Everything a servo does leaves through this shaft. It carries 2.26 N·m at peak, while a 10 mm horn pulls sideways with 226 N.

From its lower end, in mm:
- −0.2 to 2.4: a sensor's flat tab, 2.9 × 1.53, enters and must turn without play.
- 0 to 3: ball bearing, 5 mm bore.
- 4.4 to 5.4: a 15.4 mm wheel passes, its axis 11 away.
- 7.8 to 12.0: steel wheel with a 26-tooth bore, module 0.3, 7.9 across the teeth, 7.1 at the inner circle. A 2.5 mm hole 6.1 from the axis weakens it.
- 12.5 to 15: a 14.8 mm wheel passes, its axis 11 away.
- 15.5 to 19: ball bearing, 6 mm bore.
- Up to 21.1: cover with a 6.3 mm hole.
- Top at 25: standard 25-tooth horn, 5.9 across, kept by an M3 screw.

At assembly the shaft drops into the lower bearing, and the upper one slides over its top. 100,000 a year.

All diameters step along one axis, so this is a bar-turned part. The critical section is the 5.2 mm relief under the spline, hollowed by the 2.5 mm screw drilling. Torsion there is 16 × 2,260 × 5.2 / (π × (5.2⁴ − 2.5⁴)) = 87 MPa. The pull, 5.3 mm above, adds about 92 MPa of bending. C360 brass bears both, and turns and broaches fast.

Journals of 4.985 and 5.985 mm slide into the bearings. The 5.9 mm spline passes through the upper one. The collar below that bearing is 6.8 mm across, leaving 0.19 mm to the wheel that passes there. The 6 mm shank above the lower bearing leaves 0.3 mm to the lower wheel.

The wheel sits on 26 teeth turned to 7.93 mm, a 0.03 mm press, against 1 mm of full teeth. A 7.7 mm waist in the middle of the seat leaves two lands of about 1.1 mm, which eases the press beside the wheel's hole.

At the bottom a 1.5 mm slot grips the 1.53 mm tab.

CAD program (CadQuery, mm):

```python
"""Output shaft. Its lower end lies on z = 0."""

import math
import cadquery as cq

LEAD_IN = 0.3  # chamfer round the shaft's lower end
STAGES = [(0.3, 10, 50, 0.35, 0.03), (0.3, 12, 48, 0.35, 0.03), (0.3, 12, 48, 0.3, 0.015), (0.4, 13, 42, 0.25, 0.015)]
PRESSURE_ANGLE = 20
PINIONS = [(module, teeth, shift, backlash) for module, teeth, _, shift, backlash in STAGES]
BUSH_L = 1.8
DRILL_POINT = 0.3  # of its diameter
END_PLAY, WHEEL_GAP = 0.2, 0.5  # along each shaft, and between wheels that overlap
STUB_PROUD = 0.2  # the turned-down teeth of a pinion or of the output shaft are pressed through its wheel
STUB_PRESS = {1: 0.03, 2: 0.03, 3: 0.02, 4: 0.03}  # the teeth carry the torque; the press is lighter where pinion and wheel are both hard
STUBS = {1: PINIONS[1], 2: PINIONS[2], 3: PINIONS[3], 4: (0.3, 26, 0, 0)}  # the teeth that carry each wheel
STUB_D = {1: 3.8, 2: 3.8, 3: 5.4, 4: 7.9}  # broached bore of each wheel, over its teeth
BELL_FACE, OUT_FACE = 1.4, 4.2  # width of the teeth of the second wheel and the output wheel
WHEEL_T = {1: 1, 2: 1.7, 3: 2.5, 4: OUT_FACE}  # thickness at the bore
PINION_FACE = {1: BELL_FACE + 2 * WHEEL_GAP, 2: WHEEL_T[3] + WHEEL_GAP + STUB_PROUD, 3: OUT_FACE + WHEEL_GAP}
PINION_L = {n: PINION_FACE[n] + WHEEL_T[n] + STUB_PROUD for n in PINION_FACE}
DECK_Z, DECK_T = 20.6, 1.4  # underside and thickness of the gear deck
DECK_TOP = DECK_Z + DECK_T
SEAT_FLOOR = 0.8  # under the middle pin and its bush
LOWER_BUSH_Z = DECK_Z + SEAT_FLOOR
FIRST_Z = LOWER_BUSH_Z + BUSH_L
OUT_Z = FIRST_Z + PINION_L[1]
OUT_TOP = 44
SPLINE_D, SPLINE_TEETH, SPLINE_ROOT_D, SPLINE_CHAMFER = 5.9, 25, 5.25, 0.55  # 25T standard servo spline, 90 degree grooves
SPLINE_L, SPLINE_RELIEF_D, SPLINE_RELIEF_R = 5.3, 5.2, 0.5  # the grooves run out in a round relief, inside the top shell
HORN_THREAD = 3
HORN_THREAD_L = 5
HORN_DRILL = 2.5
HORN_DRILL_L = 6.5
HORN_SINK = 3.3
UPPER_BEARING, LOWER_BEARING = (6, 13, 3.5), (5, 11, 3)  # 618/6 and 618/5: bore, outside, width
RING_PLAY = 0.015
SHAFT_Z = DECK_TOP - LOWER_BEARING[2]
UPPER_BEARING_Z = OUT_Z + OUT_FACE + WHEEL_T[3] + 2 * WHEEL_GAP
COLLAR_D, SHANK_D = 6.8, 6  # shoulders against the upper and the lower inner ring
WHEEL_SHOULDER = 1  # full teeth under the output wheel
WAIST_D, WAIST_L, WAIST_Z = 7.7, 1.4, OUT_Z + OUT_FACE / 2  # the wheel's seat presses on two lands only, which spares the webs beside the stop pin
SLOT_W, SLOT_L, SLOT_DEPTH, SLOT_LEAD = 1.5, 3, 2.8, 0.2  # drives the potentiometer


def level(z):
    return cq.Workplane("XY", origin=(0, 0, z))


def turned(*points):
    """Solid of revolution about z, from the (radius, z) corners of its profile."""
    return cq.Workplane("XZ").polyline(points).close().revolve(360, (0, 0, 0), (0, 1, 0))


def polar(radius, angle):
    return radius * math.cos(angle), radius * math.sin(angle)


def tip_d(gear):
    module, teeth, shift, _ = gear
    return module * (teeth + 2 + 2 * shift)


def flank(gear):
    """Radius and half angle of a tooth at its root, where its involute starts, half way up and at its tip."""
    module, teeth, shift, backlash = gear
    alpha, pitch = math.radians(PRESSURE_ANGLE), module * teeth / 2
    base, root, tip = pitch * math.cos(alpha), pitch + module * (shift - 1.25), tip_d(gear) / 2
    thick = module * (math.pi / 2 + 2 * shift * math.tan(alpha)) - backlash

    def half(radius):
        roll = math.acos(min(base / radius, 1))
        return thick / (2 * pitch) + math.tan(alpha) - alpha - math.tan(roll) + roll

    start = max(base, root)
    return [(r, half(r)) for r in (root, start, (start + tip) / 2, tip)]


def toothed(gear):
    """Outline of an involute spur gear with a tooth on +x."""
    root, start, middle, tip = flank(gear)
    step = 2 * math.pi / gear[1]
    outline = cq.Workplane("XY").moveTo(*polar(root[0], -root[1]))
    for at in (k * step for k in range(gear[1])):
        if start[0] > root[0]:
            outline = outline.lineTo(*polar(start[0], at - start[1]))
        outline = (
            outline.threePointArc(polar(middle[0], at - middle[1]), polar(tip[0], at - tip[1]))
            .threePointArc(polar(tip[0], at), polar(tip[0], at + tip[1]))
            .threePointArc(polar(middle[0], at + middle[1]), polar(start[0], at + start[1]))
        )
        if start[0] > root[0]:
            outline = outline.lineTo(*polar(root[0], at + root[1]))
        outline = outline.threePointArc(polar(root[0], at + step / 2), polar(root[0], at + step - root[1]))
    return outline.close()


def stubbed(n, length):
    """The teeth that carry wheel n; the end that is turned down for it lies on z = 0."""
    r, out, stub = (STUB_D[n] + STUB_PRESS[n]) / 2, tip_d(STUBS[n]), WHEEL_T[n] + STUB_PROUD
    return toothed(STUBS[n]).extrude(length).cut(
        turned((r - STUB_PROUD, 0), (out, 0), (out, stub), (r, stub), (r, STUB_PROUD))
    )


def splined():
    """Outline of the spline, with a groove on -x."""
    rim, root, step = SPLINE_D / 2, SPLINE_ROOT_D / 2, 2 * math.pi / SPLINE_TEETH
    half = math.pi / 4 - math.asin(root / rim * math.sin(math.pi / 4))  # half angle of a groove at the rim
    outline = level(top - SPLINE_L).moveTo(*polar(root, math.pi))
    for at in (math.pi + k * step for k in range(SPLINE_TEETH)):
        outline = (
            outline.lineTo(*polar(rim, at + half))
            .threePointArc(polar(rim, at + step / 2), polar(rim, at + step - half))
            .lineTo(*polar(root, at + step))
        )
    return outline.close()


top, collar, wheel_top = OUT_TOP - SHAFT_Z, UPPER_BEARING_Z - END_PLAY - SHAFT_Z, OUT_Z + OUT_FACE + STUB_PROUD - SHAFT_Z
teeth_l = WHEEL_SHOULDER + OUT_FACE + STUB_PROUD
lower_r, upper_r = (LOWER_BEARING[0] - RING_PLAY) / 2, (UPPER_BEARING[0] - RING_PLAY) / 2

spline = splined().extrude(SPLINE_L).cut(
    turned(
        (SPLINE_D / 2 - SPLINE_CHAMFER, top),
        (SPLINE_D / 2 + SPLINE_CHAMFER, top - 2 * SPLINE_CHAMFER),
        (SPLINE_D / 2 + SPLINE_CHAMFER, top),
    )
)
wheel_seat = (
    stubbed(4, teeth_l)
    .rotate((0, 0, 0), (1, 0, 0), 180)
    .translate((0, 0, wheel_top))
    .cut(
        cq.Workplane("XZ")
        .pushPoints([(WAIST_D / 2 + SPLINE_RELIEF_R, WAIST_Z - SHAFT_Z)])
        .slot2D(WAIST_L + 2 * SPLINE_RELIEF_R, 2 * SPLINE_RELIEF_R, 90)
        .revolve(360, (0, 0, 0), (0, 1, 0))
    )
)
relief = (
    cq.Workplane("XZ")
    .pushPoints([(SPLINE_RELIEF_D / 2 + SPLINE_RELIEF_R, top - SPLINE_L)])
    .circle(SPLINE_RELIEF_R)
    .revolve(360, (0, 0, 0), (0, 1, 0))
)
shaft = (
    turned(
        (0, 0),
        (lower_r - LEAD_IN, 0),
        (lower_r, LEAD_IN),
        (lower_r, LOWER_BEARING[2]),
        (SHANK_D / 2, LOWER_BEARING[2]),
        (SHANK_D / 2, wheel_top),
        (COLLAR_D / 2, wheel_top),
        (COLLAR_D / 2, collar),
        (upper_r, collar),
        (upper_r, top - SPLINE_L),
        (0, top - SPLINE_L),
    )
    .union(wheel_seat)
    .union(spline)
    .cut(relief)
    .cut(level(0).slot2D(SLOT_L, SLOT_W).extrude(SLOT_DEPTH))
)
shaft = shaft.newObject(shaft.faces("<Z").val().innerWires()[0].Edges()).chamfer(SLOT_LEAD)
horn_hole = turned(
    (0, top),
    (HORN_SINK / 2, top),
    (HORN_THREAD / 2, top - (HORN_SINK - HORN_THREAD) / 2),
    (HORN_THREAD / 2, top - HORN_THREAD_L),
    (HORN_DRILL / 2, top - HORN_THREAD_L),
    (HORN_DRILL / 2, top - HORN_DRILL_L),
    (0, top - HORN_DRILL_L - DRILL_POINT * HORN_DRILL),
)

result = shaft.cut(horn_hole)
```
